A child's prosthetic arm shows its state by a lamp inside the battery cap. This part brings the light to the outside.

Requirements, from the cap's seam face (z = 0) and its axis:
- The cap's wall is round. Its inside radius is 24.7 mm up to z = 4.3. Its outside radius is 28.1 mm at z = 0.4, and curves in to 25.6 mm at z = 5.5.
- The cap can be given any opening that starts at the seam face. Below that face the cap's wall goes on for 0.8 mm as a pilot ring, 24.7 to 26 mm in radius, that enters the socket. This ring and, outside it, the rim of the socket close the opening from below.
- The lamp sits on a board just inside the wall, at the height of the seam.
- The glow must be seen at arm's length as a short bar, with nothing for a finger to catch on.
- Splashes must not get in round it.
- Fifty are needed a year.

A translucent resin print suits this: the piece is tiny, its outside is curved two ways, and it only has to scatter light, not give a clear view.

The bar is 11.7 mm wide and 2.4 mm high, so it reads as a line and stays within the straight part of the cap's wall. Its outer face follows the cap's skin and its inner face the 24.7 mm bore, so it is flush on both sides. Just above the seam that makes it about 3.4 mm thick.

The two sides are parallel, not radial, so the guide slides straight into its opening from outside. The upper corners have 1 mm radii. The underside is flat: it lies in the seam plane, on the cap's pilot ring and above the socket's rim, and it is also the face the part is printed on. Glue round the other edges and on the inner 1.3 mm of the underside, where it rests on the pilot ring, holds it and keeps splashes out. The rest of the underside stays free of glue, so that the cap still comes off the socket.

The part in FreeCAD (millimetres):

```python
"""Light guide. The cap's seam face is at z = -11 here, and the guide's middle lies toward +X."""

import math
import FreeCAD as App
import Part
from FreeCAD import Vector

LOCK_END_PLAY = 0.3
SEAM_Z, SEAM_R = -11, 28.2
CAP_BORE_R = 24.7
CAP_CROWN, CAP_FACE_R = (25.6, -5.5), 20
LIGHT_ANGLE, LIGHT_H = 26, 2.4
FAR = 200


def polar(r, angle):
    return r * math.cos(math.radians(angle)), r * math.sin(math.radians(angle))


def cap_skin():
    rim = Vector(SEAM_R - 0.1, 0, SEAM_Z + 0.4)
    crown = Vector(CAP_CROWN[0], 0, CAP_CROWN[1])
    face_edge = Vector(CAP_FACE_R, 0, -LOCK_END_PLAY)
    arc = Part.Arc(rim, crown, face_edge).toShape()
    lines = Part.makePolygon([
        face_edge,
        Vector(0, 0, -LOCK_END_PLAY),
        Vector(0, 0, SEAM_Z),
        Vector(SEAM_R - 0.5, 0, SEAM_Z),
        rim,
    ])
    profile = Part.Face(Part.Wire([arc] + lines.Edges))
    # start the turn at -X, so that the seam edge stays clear of the guide
    profile = profile.rotated(Vector(0, 0, 0), Vector(0, 0, 1), 180)
    return profile.revolve(Vector(0, 0, 0), Vector(0, 0, 1), 360)


def light_window(play):
    """The indicator's outline, drawn radially through the cap."""
    width = 2 * polar(SEAM_R, LIGHT_ANGLE / 2)[1] - 1
    half = width / 2 + play
    top = SEAM_Z + LIGHT_H + play
    window = Part.makeBox(SEAM_R, 2 * half, LIGHT_H + play, Vector(CAP_BORE_R - 2, -half, SEAM_Z))
    corners = [e for e in window.Edges
               if abs(e.CenterOfMass.z - top) < 0.01 and abs(abs(e.CenterOfMass.y) - half) < 0.01]
    return window.makeFillet(1, corners)


bore = Part.makeCylinder(CAP_BORE_R, FAR, Vector(0, 0, -FAR / 2))
bore = bore.rotated(Vector(0, 0, 0), Vector(0, 0, 1), 180)

guide = light_window(0).common(cap_skin()).cut(bore)

result = guide.removeSplitter()
Part.show(result)
```
